On each rotor hub of the drone, three upright lugs carry the blades. The blades' pull tries to bend the lugs outward, and I want their tops held together.

The lug tops are level, and each has an M5 thread 42 mm from the rotor's axis, at 0, 120 and 240°. Assume up to 4 kN outward at each thread at full speed, all three together. Beside each lug, from 17.6 mm off its middle line, the blade's fork swings past, so keep out of there. Nothing limits the height.

The piece sits on top of the rotor in all weathers and has to come off for hub service. Weight up here turns with the rotor, so keep it low and balanced. Yearly need: 240.

Three equal pulls at 120° cancel in the middle, so the lightest tie is a flat three-armed star working in pure tension. It needs no depth, and laser cutting 3 mm 6061 sheet makes all but the finished holes in one step. It is anodised against weather.

Each arm is 17 mm wide with a round end about its screw. That is 8.5 mm to each side of the lug's middle, well short of the fork at 17.6. The weakest section is through the 5.1 mm hole: (17 - 5.1) x 3 = 35.7 mm². At 4 kN it carries 112 MPa, less than half of what 6061-T6 yields at.

Plain 5.5 mm holes are too loose to hold the lug tops. An M5 screw of class 8.8 clamps with about 7 kN, which at a friction of 0.15 holds only 1 kN of the 4, so the plate slips and each top can move 0.25 mm outward before its screw bears on the hole. The holes are therefore 5.1 mm, reamed in a jig after the laser cutting, which brings that play down to 0.05 mm. The screw then carries the pull in shear, at most 4000 / 14.2 = 282 MPa, which class 8.8 bears. For all three screws to enter, the holes and the hub's threads must each lie within 0.025 mm of their places; I ask that of the hub's designer for the threads. Both edges of each hole have a 0.3 mm chamfer, which clears the fillet under the screw's head whichever face is up.

Where the arms meet, the inner corners have a 25 mm radius, so the pull turns from arm to arm without a sharp notch. The star is the same in all three directions, so it is balanced and can go on any way round.

The part in FreeCAD (millimetres):

```python
"""Tie plate. Ties the lugs' tops together against the blades' pull."""

import math
import FreeCAD as App
import Part
from FreeCAD import Vector

TIE_R, TIE_W, TIE_T = 42, 17, 3
TIE_HOLE, HOLE_EDGE = 5.1, 0.3  # reamed close round an M5 screw; chamfer for the fillet under its head
FILLET_R = 25  # between the arms

ANGLES = (0, 120, 240)
Z = Vector(0, 0, 1)


def polar(radius, angle):
    a = math.radians(angle)
    return Vector(radius * math.cos(a), radius * math.sin(a), 0)


# One arm along +x, with the fillet that leads to the next arm
half = TIE_W / 2
fillet_centre = (half + FILLET_R) / math.sin(math.radians(60))  # distance from the plate's centre
root = fillet_centre * math.cos(math.radians(60))  # where the arm's straight sides begin

p1 = Vector(root, -half, 0)
p2 = Vector(TIE_R, -half, 0)
p3 = Vector(TIE_R, half, 0)
p4 = Vector(root, half, 0)
p5 = App.Rotation(Z, 120).multVec(p1)
arm = [
    Part.LineSegment(p1, p2).toShape(),
    Part.Arc(p2, Vector(TIE_R + half, 0, 0), p3).toShape(),
    Part.LineSegment(p3, p4).toShape(),
    Part.Arc(p4, polar(fillet_centre - FILLET_R, 60), p5).toShape(),
]

star = Part.Wire([edge.rotated(Vector(0, 0, 0), Z, angle) for angle in ANGLES for edge in arm])
plate = Part.Face(star).extrude(Vector(0, 0, TIE_T))

for angle in ANGLES:
    plate = plate.cut(Part.makeCylinder(TIE_HOLE / 2, TIE_T + 2, polar(TIE_R, angle) - Z))

hole_edges = [
    e for e in plate.Edges
    if isinstance(e.Curve, Part.Circle) and abs(e.Curve.Radius - TIE_HOLE / 2) < 1e-6
]
plate = plate.makeChamfer(HOLE_EDGE, hole_edges)

result = plate
Part.show(result)
```
